The top half of our inspection drone's body closes over the electronics and locates the arms. Measure from the aircraft centre, z up from the ground, nose toward -y.

- Lower shell: meets at z 120.5; its 1.5 mm lip rises 4 mm inside the skin. Bulkheads: y ±42.
- Four arms: on the diagonals, axis z 138, meeting at radius 117 as ovals 26.5 x 22.7 mm. They are hollow, with 1.4 mm walls and a 1.4 mm thick key inside each flank, 9.9 mm from the axis. A 14 mm tube runs through each from a frame that ends at radius 86.
- Antenna puck: 46 mm, at y -91, z 160.8, leaning 7.5 degrees forward; three M3 at radius 14, first forward, central lead.
- Hatch: 94 x 112 mm, at y 6, z 170.3, rising aft 3.2 degrees; M2.5 at ±42, ±51 from its own centre.
- Battery cover: 93 mm wide, on z 173.5; M3 side screws at y 100, z 177. Its door, 85 mm wide and 1.5 mm thick, slides down at y 132.5 and closes the 80 mm doorway in the tail where the battery goes in.
- Battery socket: 31 x 15 mm, y 82, z 161.5; M3 at x ±20.5.
- Switch: 8 mm, tail, x 50.5, z 134.

The tubes take the arms' bending. Showers. 200 yearly.

The tubes carry the bending, so this shell can be a thin cover that holds everything in place. I print it in PA12 powder: it has openings and seats in several directions, which would need a costly mould for 200 a year.

- The skin is 1.25 mm. It flares into four stubs with 6 mm blends.
- Inside each stub a sleeve with a 14.4 mm bore leaves 0.2 mm a side for glue around the tube, and a fin ties it to the skin.
- A 5 mm spigot with two keyways centres each arm and sets its roll.
- Ribs 2 mm thick under the puck spread a knock into the nose and flanks.
- The battery socket has its own 2.5 mm wall, which also keeps spray from the boards.
- The hatch seat is a flat frame with bosses for inserts at its corners, outside the opening.

The part in FreeCAD (millimetres):

```python
"""Upper shell."""

import math

import FreeCAD as App
import Part
from FreeCAD import Vector

ARM_Z = 138
AZIMUTH = [225, 315, 135, 45]
WALL, SKIN, BOND = 1.5, 1.25, 0.25
NOSE_Y, NOSE_R, END_EDGE = -136, 500, 1.5
TAIL_Y = 134
CHIN_Z, SPLIT_Z, LIP_H = 119, 120.5, 4
HULL = [(-138, 47.5, 154.5, 50.5, 145, 55, 128, 55), (-105, 48, 158.5, 60, 149, 64, 133, 62), (-72, 48.5, 163, 68.5, 153, 71.5, 136, 67.5),
        (-36, 49, 167, 67, 159, 72, 138, 68), (0, 49, 169.5, 65, 162, 72, 138, 68), (36, 48.5, 171, 65, 161, 72, 138, 68),
        (72, 48, 172.5, 66, 155, 71.5, 137, 67.5), (105, 47.5, 172, 61, 152, 66, 135, 64), (137, 47, 170, 55, 150, 59, 132, 59)]
CREASES = [(0.04, 0.2), (0.22, 0.25), (0.18, 0.2), (0.2, 0.035)]   # chine, widest line, shoulder, deck edge: the share of the facets before and after that they blend over
ROOT_R, ROOT_BLEND = 117, 6                  # where an arm meets its stub, and how that flows into the hull
STUB = [(70, 17, 14), (88, 18, 14.5), (100, 16.5, 13.8), (108, 14.4, 12.2), (113, 13.6, 11.6), (ROOT_R, 13.25, 11.35)]   # radius, half width, half height
SPAR_D = 14
SLEEVE_BORE = SPAR_D + 0.4
DECK_TILT, PUCK_Y, PUCK_Z = 7.5, -91, 160.8
HATCH_TILT, HATCH_Y, HATCH_Z = 3.2, 6, 170.3
HATCH_W = 94
HATCH_L = 112
OPENING_W, OPENING_L, OPENING_R = 78, 96, 14
GASKET_GAP = 1
HATCH_SCREWS = [(x, y) for x in (-42, 42) for y in (-51, 51)]
HOOD_W = 93
HOOD_FRONT = 70
HOOD_BROW = 82
HOOD_BACK = 136.8
HOOD_Z = 173.5
KNOB_Y, KNOB_Z = 100, 177
LUG_T, LUG_L, LUG_H, LUG_CROWN, COAMING_H = 5.5, 9, 11, 4, 1.8
KNOB_BOSS = 6.75
LUG_X = HOOD_W / 2 - KNOB_BOSS - BOND
SAFETY_X = 50.5
SAFETY_Z = 134
SAFETY_D = 8
DOOR_W, DOOR_Y, DOOR_LAP, SILL_Z, SLIDE = 80, 132.5, 2.5, 75, 0.4
PLATE_T = 1.5
BULKHEAD_Y, EAR_X, EAR_Z = 42, (55.8, 61), 148
BOSS_R = (63, 86)
MAIN = (31, 15)
MAIN_Z = 161.5
PANEL_Y = 82
PANEL_T = 2.5
PANEL_Z = 149
MAIN_SCREW_X = 20.5
ARM_WALL = 1.4
SPIGOT_L = 5
KEY_Y = 9.9
KEYWAY_W = 1.7
PUCK_D = 46
PUCK_SCREW_R = 14
PUCK_HOLE = 8
PUCK_PAD = 3.5
PUCK_SEAL = (35, 41)
PUCK_RIB_PITCH = 39
PUCK_RIB_T = 2
PUCK_RIB_H = 9
M3_CLEAR = 3.4
INSERT_L = 4
X, Y, Z = Vector(1, 0, 0), Vector(0, 1, 0), Vector(0, 0, 1)
PUCK_AT = App.Placement(Vector(0, PUCK_Y, PUCK_Z), App.Rotation(X, DECK_TILT))
HATCH_AT = App.Placement(Vector(0, HATCH_Y, HATCH_Z), App.Rotation(X, HATCH_TILT))
ARMS = [App.Placement(Vector(0, 0, ARM_Z), App.Rotation(Z, a)) for a in AZIMUTH]


def placed(shapes, *places):
    return [s.transformed(p.toMatrix()) for p in places for s in shapes]


def rounded_box(width, length, height, radius, corner):
    """A box with rounded upright edges"""
    box = Part.makeBox(width, length, height, corner)
    return box.makeFillet(radius, [e for e in box.Edges if e.BoundBox.ZLength > height / 2])


def ring(radius, count, start=0):
    return [(radius * math.cos(a), radius * math.sin(a)) for a in (math.radians(start + 360 * k / count) for k in range(count))]


def both_sides(half):
    return half + [(-x, y) for x, y in reversed(half)]


def blended(half, blends, y, inset=0.0):
    """A symmetric anticlockwise polygon across the hull at y, moved in by inset, whose corners flow over the given shares of their sides."""
    around = lambda row: zip(row[-1:] + row[:-1], row, row[1:] + row[:1])
    moved = []
    for p, q, r in around([Vector(x, y, z) for x, z in both_sides(half)]):
        n, m = (Vector(0, -1, 0).cross(w.normalize()) for w in (q - p, r - q))
        moved.append(q + (n + m) * (inset / (1 + n.dot(m))))
    shares = blends + [pair[::-1] for pair in reversed(blends)]
    corners = [(q + (p - q) * a, q, q + (r - q) * b) for (p, q, r), (a, b) in zip(around(moved), shares)]
    edges = []
    for a, b in zip(corners, corners[1:] + corners[:1]):
        bend = Part.BezierCurve()
        bend.setPoles(list(a))
        edges += [bend.toShape(), Part.makeLine(a[2], b[0])]
    return Part.Wire(edges)


def even(rows, count):
    """Rows at even steps on curves that pass through the given ones and never overshoot them."""
    rates = [[(v - u) / (b[0] - a[0]) for u, v in zip(a, b)] for a, b in zip(rows, rows[1:])]
    slopes = [rates[0], *([2 * p * q / (p + q) if p * q > 0 else 0 for p, q in zip(a, b)] for a, b in zip(rates, rates[1:])), rates[-1]]
    out = []
    for i in range(count):
        x = rows[0][0] + (rows[-1][0] - rows[0][0]) * i / (count - 1)
        k = max(j for j in range(len(rows) - 1) if rows[j][0] <= x)
        h = rows[k + 1][0] - rows[k][0]
        t = (x - rows[k][0]) / h
        out.append([(1 + 2 * t) * (1 - t) ** 2 * a + t * (1 - t) ** 2 * h * p + t * t * (3 - 2 * t) * b + t * t * (t - 1) * h * q for a, b, p, q in zip(rows[k], rows[k + 1], slopes[k], slopes[k + 1])])
    return out


def ovals(rows, inset=0.0):
    return [Part.Wire(Part.Ellipse(Vector(x, w - inset, 0), Vector(x, 0, h - inset), Vector(x, 0, 0)).toShape()) for x, w, h in rows]


def hull_section(inset, y, deck, deck_z, shoulder, shoulder_z, widest, widest_z, chine):
    skirt = chine - (widest - chine) * 8 / (widest_z - CHIN_Z)
    corners = [(skirt, CHIN_Z - 8), (widest, widest_z), (shoulder, shoulder_z), (deck, deck_z)]
    return blended(corners, CREASES, y, inset)


def hull(inset=0.0):
    """The faceted upper body, or the room inside it; both run on below the chin."""
    body = Part.makeLoft([hull_section(inset, *row) for row in HULL], True, False, False, 8)
    nose = Part.makeCylinder(NOSE_R - inset, 100, Vector(0, NOSE_Y + NOSE_R, 100))
    tail = Part.makeBox(200, 400, 100, Vector(-100, TAIL_Y - inset - 400, 100))
    body = body.common(tail.common(nose))
    if not inset:
        ends = sorted(body.Faces, key=lambda f: f.CenterOfMass.y)
        body = body.makeFillet(END_EDGE, [*ends[0].Edges, *ends[-1].Edges])
    return body


def stub(inset=0.0):
    """The flared root of an arm, or the room inside it."""
    return Part.makeLoft(ovals(even(STUB, 8)[:7 if inset else 8], inset), True, False, False, 8)


def hull_with_stubs(inset=0.0):
    body, root = hull(inset), stub(inset)
    tip = max(v.X for v in root.Vertexes)
    for arm in ARMS:
        along = arm.Rotation.multVec(X)
        arm_root = root.transformed(arm.toMatrix())
        flank = max(arm_root.Faces, key=lambda f: f.Area)
        body = body.fuse(arm_root)
        # the seam between stub and hull: on the flank of the stub, clear of its tip
        seam = [e for e in body.Edges
                if all(v.Point.dot(along) < tip - 0.01 and flank.distToShape(v)[0] < 0.01 for v in e.Vertexes)]
        body = body.makeFillet(ROOT_BLEND + inset, seam)
    return body


def spigot():
    """Centres an arm on its stub, and clocks it by two keyways"""
    x, w, h = STUB[-1]
    nose = Part.Face(ovals([(x, w - 0.3, h - 0.25)], ARM_WALL + BOND)[0]).extrude(Vector(SPIGOT_L, 0, 0))
    mouth, half = x + SPIGOT_L, KEYWAY_W / 2
    points = [(x, -half), (mouth - 1, -half), (mouth, -half - 0.6), (mouth, half + 0.6), (mouth - 1, half), (x, half), (x, -half)]
    for y in (KEY_Y - 0.3, -KEY_Y + 0.3 - w):
        keyway = Part.Face(Part.makePolygon([Vector(a, y, b) for a, b in points]))
        nose = nose.cut(keyway.extrude(Vector(0, w, 0)))
    return nose


def spar_bore():
    r, end = SLEEVE_BORE / 2, ROOT_R + SPIGOT_L
    points = [(BOSS_R[1], 0), (end + 1, 0), (end + 1, r + 1.6), (end - 0.6, r), (BOSS_R[1], r), (BOSS_R[1], 0)]
    return Part.Face(Part.makePolygon([Vector(a, b, 0) for a, b in points])).revolve(Vector(), X, 360)


def arm_roots():
    """The sleeves of the spars outside the centre frame, finned to the skin, and the ribs that the bulkheads are bonded to"""
    start, low = BOSS_R[1] + 0.5, SPLIT_Z + LIP_H + 1
    length = ROOT_R - start - 2
    rib = Part.makeBox(20, 2, EAR_Z - low + 2, Vector(EAR_X[0], BULKHEAD_Y - PLATE_T / 2 - 2, low))
    fin = Part.makeBox(length, WALL, 45, Vector(start, -WALL / 2, low))
    sleeve = Part.makeCylinder(SLEEVE_BORE / 2 + WALL, length, Vector(start, 0, ARM_Z), X)
    roots = rib.fuse(fin.fuse(sleeve).rotated(Vector(), Z, 45))
    roots = roots.fuse(roots.mirror(Vector(), X))
    return roots.fuse(roots.mirror(Vector(), Y)).removeSplitter()


def doorway():
    """The battery's way in at the tail, with the groove that its door slides in"""
    way = Part.makeBox(DOOR_W, 10, 120, Vector(-DOOR_W / 2, DOOR_Y + 1 - 5, SILL_Z))
    groove_w, groove_t = DOOR_W + 2 * (DOOR_LAP + SLIDE), WALL + 2 * SLIDE
    groove = Part.makeBox(groove_w, groove_t, 120, Vector(-groove_w / 2, DOOR_Y - groove_t / 2, SILL_Z - 2))
    return way.fuse(groove)


COAMING_W, COAMING_BACK = HOOD_W - 2 * (WALL + SLIDE), HOOD_BACK - WALL - SLIDE
FRAME_Y = DOOR_Y - WALL * 1.5 - SLIDE

room = hull_with_stubs(SKIN).cut(arm_roots())
# ribs that carry a knock on the puck into the nose and flanks
ribs = []
for s in (-PUCK_RIB_PITCH / 2, PUCK_RIB_PITCH / 2):
    ribs.append(Part.makeBox(150, PUCK_RIB_T, 2 * PUCK_RIB_H, Vector(-75, s - PUCK_RIB_T / 2, -PUCK_RIB_H)))
    ribs.append(Part.makeBox(PUCK_RIB_T, 94, 2 * PUCK_RIB_H, Vector(s - PUCK_RIB_T / 2, -5 - 47, -PUCK_RIB_H)))
grid = ribs[0].multiFuse(ribs[1:]).removeSplitter()
room = room.cut(grid.transformed(PUCK_AT.toMatrix()))
# the wall of the battery's socket hangs from the deck, and also keeps spray from the boards
points = both_sides([(MAIN_SCREW_X + 8, PANEL_Z), (HOOD_W / 2, HOOD_Z)])
panel = Part.Face(Part.makePolygon([Vector(x, PANEL_Y, z) for x, z in points + points[:1]]))
room = room.cut(panel.extrude(Vector(0, PANEL_T, 0)))

outside = rounded_box(HOOD_W, COAMING_BACK - HOOD_FRONT, 6, 4, Vector(-HOOD_W / 2, HOOD_FRONT, HOOD_Z - 6))
# coaming under the battery cover, and the door frame
coaming = rounded_box(COAMING_W, COAMING_BACK - HOOD_BROW, COAMING_H, 2.5, Vector(-COAMING_W / 2, HOOD_BROW, HOOD_Z))
coaming = coaming.cut(Part.makeBox(HOOD_W, LUG_L, COAMING_H, Vector(-HOOD_W / 2, KNOB_Y - LUG_L / 2, HOOD_Z)))
frame = Part.makeBox(COAMING_W, COAMING_BACK - FRAME_Y, HOOD_Z - CHIN_Z, Vector(-COAMING_W / 2, FRAME_Y, CHIN_Z))
outside = outside.multiFuse([coaming, frame]).removeSplitter()
room = room.cut(frame)

# pad under the puck, and flat seat of the hatch
seats = placed([Part.makeCylinder(PUCK_D / 2 - 0.5, PUCK_PAD, Vector(0, 0, -PUCK_PAD))], PUCK_AT)
seats += placed([rounded_box(HATCH_W - 2, HATCH_L - 2, 3.5, 4, Vector(1 - HATCH_W / 2, 1 - HATCH_L / 2, -3.5))], HATCH_AT)
seats += placed([Part.makeCylinder(3.5, INSERT_L + 2.5, Vector(x, y, -INSERT_L - 2.5)) for x, y in HATCH_SCREWS], HATCH_AT)
seats += placed([spigot()], *ARMS)

openings = placed([spar_bore()], *ARMS)
openings += placed([Part.makeCylinder(PUCK_HOLE / 2, 12, Vector(0, 0, -6))], PUCK_AT)
openings += placed([Part.makeCylinder(M3_CLEAR / 2, 12, Vector(x, y, -6)) for x, y in ring(PUCK_SCREW_R, 3, 270)], PUCK_AT)
gasket = Part.makeCylinder(PUCK_SEAL[1] / 2 + 0.5, 2 * GASKET_GAP, Vector(0, 0, -GASKET_GAP))
gasket = gasket.cut(Part.makeCylinder(PUCK_SEAL[0] / 2 - 0.5, 2 * GASKET_GAP, Vector(0, 0, -GASKET_GAP)))
openings += placed([gasket], PUCK_AT)
openings += placed([Part.makeCylinder(1.75, INSERT_L + 1.2, Vector(x, y, -INSERT_L - 1.2)) for x, y in HATCH_SCREWS], HATCH_AT)
openings += placed([rounded_box(OPENING_W, OPENING_L, 12, OPENING_R, Vector(-OPENING_W / 2, -OPENING_L / 2, -6))], HATCH_AT)
openings.append(rounded_box(DOOR_W - 4, DOOR_Y + 8 - HOOD_BROW, 30, 5, Vector(2 - DOOR_W / 2, HOOD_BROW + 3, 160)))
openings.append(doorway())
main_w, main_h = MAIN[0] + 2 * BOND, MAIN[1] + 2 * BOND
openings.append(Part.makeBox(main_w, PANEL_T, main_h, Vector(-main_w / 2, PANEL_Y, MAIN_Z - main_h / 2)))
for x in (-MAIN_SCREW_X, MAIN_SCREW_X):
    openings.append(Part.makeCylinder(M3_CLEAR / 2, PANEL_T, Vector(x, PANEL_Y, MAIN_Z), Y))
openings.append(Part.makeCylinder(SAFETY_D / 2 + BOND, 4, Vector(SAFETY_X, TAIL_Y - 2, SAFETY_Z), Y))

# each takes the insert of a thumb screw
lug = Part.makeBox(LUG_T, LUG_L, LUG_H, Vector(LUG_X - LUG_T, KNOB_Y - LUG_L / 2, KNOB_Z + LUG_CROWN - LUG_H))
lug = lug.cut(Part.makeCylinder(2, LUG_T, Vector(LUG_X - LUG_T, KNOB_Y, KNOB_Z), X))

shell = hull_with_stubs().fuse(outside).cut(room)
shell = shell.cut(Part.makeBox(400, 400, SPLIT_Z, Vector(-200, -200, 0)))
shell = shell.fuse(seats[0].multiFuse(seats[1:]).removeSplitter())
shell = shell.cut(openings[0].multiFuse(openings[1:]))
shell = shell.fuse(lug).fuse(lug.mirror(Vector(), X))

result = shell
Part.show(result)
```
